- Arm of a tube robot; a head runs along its right side. 40 a year, indoors.
- x from the arm's middle, y from the machine's front, z from the underside. With 1.5 covers it may be 60 × 97.
- Saddle below: M5 at x 2/20, y 509 and x −16.5/20, y 545; 4 mm dowels at x 11, y 506/556; Ø16 cable bush at (−16.5,520).
- Rail, 15 wide, 470 long from y 45.5: base at x −3, axis z 29, M3 every 40.
- Drive shaft across at y 533, z 67, in two 13 mm bearings; motor housing on the left, M4 at ±21.5 round it.
- Idler: M4 at y 33/47, z 62. End stops: M3 at y 27.5/533.5, z 27.5/40.5.
- Front leg at y 17, end cap at y 561: M4 at (x,z) −16,4; 17,4; −16,90.
- Covers: M3 at y 65/280/495, on top at x −16, in the right wall at z 89 and in the floor's right edge at z 4.
- Brace of the leg, from below: M3 at (20,128).
- Cables run inside from bush to motor, and leave on the left at y 533, z 46; one leaves on the right at y 551, z 40.5, for the home switch. Their plugs are 12 × 5.
- Load: 2.6 kg, 65 right of the middle, y 94 to 456.

The head hangs 65 mm to one side and twists the arm, so the section is a closed box with a floor that reaches under the head's carriage. Milling that hollow over 544 mm would be slow; an aluminium extrusion brings it ready, and the box also hides the cables.

The box is 25.5 × 95.5 mm with walls of 5 and 6 mm, about 1.3 million mm⁴. Held only at the rear, with the head 450 mm out, it bends 26 × 450³ / (3 × 69,000 × 1,310,000) = 0.01 mm.

The floor is 8 mm thick, for the M5 threads from the saddle. The top is 11 mm thick and takes the upper screws of leg and cap.

A shoulder 2 mm high lies under the rail, so that the rail is straight when pressed against it. Rail seat, shoulder and both bearing seats are cut in one set-up, which keeps the drive shaft square to the rail and the belt parallel to it. The rest is drilled and the arm anodised.

CAD program (build123d, mm):

```python
"""Arm core."""

from build123d import *

RIGHT, LEFT, REAR, FRONT, UP, DOWN = (1, 0, 0), (-1, 0, 0), (0, 1, 0), (0, -1, 0), (0, 0, 1), (0, 0, -1)
HANG = (Align.CENTER, Align.CENTER, Align.MAX)
PITCH = {3: 0.5, 4: 0.7, 5: 0.8, 6: 1, 8: 1.25, 16: 1}
SHEET = 1.5
DOWEL = 4
SNUG = 0.02
DUCT_D, LEAD_IN = 14, 0.5  # each cable way passes a plug of 12 x 5


def grid(xs, ys, zs):
    """Every point with one of these x, y and z; each is a number or several."""
    xs, ys, zs = ([v] if isinstance(v, (int, float)) else v for v in (xs, ys, zs))
    return [(x, y, z) for x in xs for y in ys for z in zs]


def pair(half, middle=0):
    return (middle - half, middle + half)


def row(count, pitch, middle=0):
    return [middle + (k - (count - 1) / 2) * pitch for k in range(count)]


def at(origin, points):
    """Points of a piece, seen from where its origin lies."""
    return [tuple(o + v for o, v in zip(origin, p)) for p in points]


def level(points, x=None, y=None, z=None):
    """The same pattern on another face."""
    return [tuple(v if new is None else new for v, new in zip(p, (x, y, z))) for p in points]


DEPTH = 610
FOOT_H = 18
FLOOR_T = 2
BEARER_H = 120
DECK_T = 8
FLOOR_Z = FOOT_H + FLOOR_T
UNDER_DECK = FLOOR_Z + BEARER_H
DECK_Z = UNDER_DECK + DECK_T
SIZE_15 = (15, 10, 12.6, 40, 16, 4, 32, 42.1, 26.7, 20, 25, 4)
DATUM_H = 2
STOP_SCREWS = grid(-17, pair(6.5), 0)
SWITCH_Y = -6.5
BUFFER_H = 8
OVERRUN = 3
IDLER_SLOTS = grid((18, 32), 5, 0)
POST_H = 145
BEAM_W = 110
BEAM_AT = (0, DEPTH - BEAM_W / 2, DECK_Z + POST_H)
X_RAIL_Y = 35
ARM_SCREWS = grid((2, 20), -46, 0) + grid((-16.5, 20), -10, 0)  # from the saddle's origin
ARM_DOWELS, ARM_DUCT = grid(11, (-49, 1), 0), (-16.5, -X_RAIL_Y, 0)
BUSH_D = 16
ARM_W = 60
ARM_H = 97
ARM_Y = (17, 561)
ARM_LEFT, ARM_TOP, ARM_RIGHT = SHEET - ARM_W / 2, ARM_H - SHEET, ARM_W / 2 - 2 * SHEET
WALL_X, HOLLOW_X, HOLLOW_Z = -3, (-23.5, -9), (8, 84.5)
LIP_SCREW_Z = 89
SILL_SCREW_Z = 4
ARM_SCREW_Y = row(3, 215, 280)
ARM_TOP_SCREWS = grid(-16, ARM_SCREW_Y, ARM_TOP)
ARM_END_SCREWS = [(-16, 0, 4), (17, 0, 4), (-16, 0, 90)]
CARRIAGE_Y, Y_RANGE = 315.5, (-216, 146)  # the wells span 351; the head stops 11 short of the leg and 6 short of the beam
Y_RAIL_Z = 29
Y_RAIL_HOLES = 12
Y_MID = CARRIAGE_Y + sum(Y_RANGE) / 2
Y_RAIL_SCREWS = grid(WALL_X, row(Y_RAIL_HOLES, SIZE_15[3], Y_MID), Y_RAIL_Z)
Y_DRIVE, Y_BELT_C = (ARM_LEFT, 533, 67), 468
Y_BEARING_D = 13
Y_IDLER = (WALL_X, Y_DRIVE[1] - Y_BELT_C, Y_DRIVE[2])
Y_IDLER_SCREWS = [(WALL_X, Y_IDLER[1] - x, Y_IDLER[2] - y) for x, y, _ in IDLER_SLOTS]
HOUSING_SCREWS = grid(0, pair(21.5), pair(21.5))
HOUSING_DUCT_Z = -21
Y_STOP_Z = 34
Y_SWITCH_DUCT = (WALL_X, 551, Y_STOP_Z - SWITCH_Y)
Y_CARRIAGE_L = 88
Y_STOP_HALF = (Y_RANGE[1] - Y_RANGE[0] + Y_CARRIAGE_L) / 2 + OVERRUN + BUFFER_H
Y_STOPS = [Location(Plane((WALL_X, y, Y_STOP_Z), x_dir=way, z_dir=RIGHT)) for y, way in zip(pair(Y_STOP_HALF, Y_MID), (REAR, FRONT))]
BRACE_X = 20
BRACE_RUN = 98
BRACE_ARM_SCREW = (BRACE_X, ARM_Y[0] + BRACE_RUN + 13, 0)


def facing(way, points):
    """Places on a face that looks this way."""
    return [Location(Plane(origin=p, z_dir=way)) for p in points]


def drill(way, points, d, depth):
    with Locations(*facing(way, points)):
        Cylinder(d / 2, depth, align=HANG, mode=Mode.SUBTRACT)


def tap(way, points, m, reach):
    """Blind threads for screws that go in by reach, with the run-out of tap and drill."""
    drill(way, points, m, reach + 2 * PITCH[m])
    drill(way, points, m - PITCH[m], reach + 3.6 * PITCH[m])


def lead_in(way, points, d, size=LEAD_IN):
    with Locations(*facing(way, points)):
        Cone(d / 2, d / 2 + size, size, align=HANG, mode=Mode.SUBTRACT)


def seat(way, points, d, depth):
    """A hole for a dowel, an axle, a bearing or a pilot."""
    drill(way, points, d, depth)
    lead_in(way, points, d)


def profile(corners, mode=Mode.ADD):
    """An outline from corners (u, v) or (u, v, radius)."""
    with BuildSketch(mode=Mode.PRIVATE) as shape:
        points = [c[:2] for c in corners]
        area = sum(a[0] * b[1] - b[0] * a[1] for a, b in zip(points, points[1:] + points[:1]))
        Polygon(*(points if area > 0 else points[::-1]), align=None)
        for u, v, *radius in corners:
            if radius and radius[0]:
                fillet(shape.vertices().sort_by_distance((u, v, 0))[0], radius[0])
    add(shape.sketch, mode=mode)


def spots(places, points):
    return [tuple((place * Pos(p)).position) for place in places for p in points]


def arm_section(stock=0):
    """With a shoulder under the rail; the stock is skimmed off both."""
    wall, step, shoulder = WALL_X + stock, WALL_X + DATUM_H, Y_RAIL_Z - SIZE_15[0] / 2 + stock
    return [(ARM_LEFT, 0, 1), (ARM_RIGHT, 0), (ARM_RIGHT, HOLLOW_Z[0], 1), (step, HOLLOW_Z[0]), (step, shoulder), (wall, shoulder), (wall, ARM_TOP), (ARM_LEFT, ARM_TOP, 2)]


ARM_VOID = [(HOLLOW_X[0], HOLLOW_Z[0], 1), (HOLLOW_X[1], HOLLOW_Z[0], 1), (HOLLOW_X[1], HOLLOW_Z[1], 1), (HOLLOW_X[0], HOLLOW_Z[1], 1)]

wall, left_wall, floor, saddle = WALL_X - HOLLOW_X[1], HOLLOW_X[0] - ARM_LEFT, HOLLOW_Z[0], (0, BEAM_AT[1], 0)
with BuildPart() as core:
    with BuildSketch(Plane.XZ.offset(-ARM_Y[1])):
        profile(arm_section())
        profile(ARM_VOID, Mode.SUBTRACT)
    extrude(amount=ARM_Y[1] - ARM_Y[0])
    drill(RIGHT, Y_RAIL_SCREWS + spots(Y_STOPS, STOP_SCREWS), 3, wall)
    drill(RIGHT, Y_IDLER_SCREWS, 4, wall)
    drill(RIGHT, [Y_SWITCH_DUCT], DUCT_D, wall)
    seat(LEFT, [Y_DRIVE], Y_BEARING_D - 0.01, WALL_X - ARM_LEFT)  # press fits
    lead_in(RIGHT, level([Y_DRIVE], x=WALL_X), Y_BEARING_D - 0.01)
    tap(RIGHT, grid(WALL_X, ARM_SCREW_Y, LIP_SCREW_Z), 3, 5)
    tap(RIGHT, grid(ARM_RIGHT, ARM_SCREW_Y, SILL_SCREW_Z), 3, 4.5)
    drill(LEFT, [p for p in at(Y_DRIVE, HOUSING_SCREWS) if p[2] < HOLLOW_Z[1]], 4, left_wall)
    tap(LEFT, [p for p in at(Y_DRIVE, HOUSING_SCREWS) if p[2] > HOLLOW_Z[1]], 4, 5)
    drill(LEFT, at(Y_DRIVE, [(0, 0, HOUSING_DUCT_Z)]), DUCT_D, left_wall)
    tap(UP, ARM_TOP_SCREWS, 3, 4.5)
    drill(DOWN, at(saddle, ARM_SCREWS), 5, floor)
    seat(DOWN, at(saddle, ARM_DOWELS), DOWEL + SNUG, floor)
    drill(DOWN, at(saddle, [ARM_DUCT]), BUSH_D, floor + 1)
    drill(DOWN, [BRACE_ARM_SCREW], 3, floor)
    tap(FRONT, level(ARM_END_SCREWS, y=ARM_Y[0]), 4, 6)
    tap(REAR, level(ARM_END_SCREWS, y=ARM_Y[1]), 4, 6)

result = core.part
```
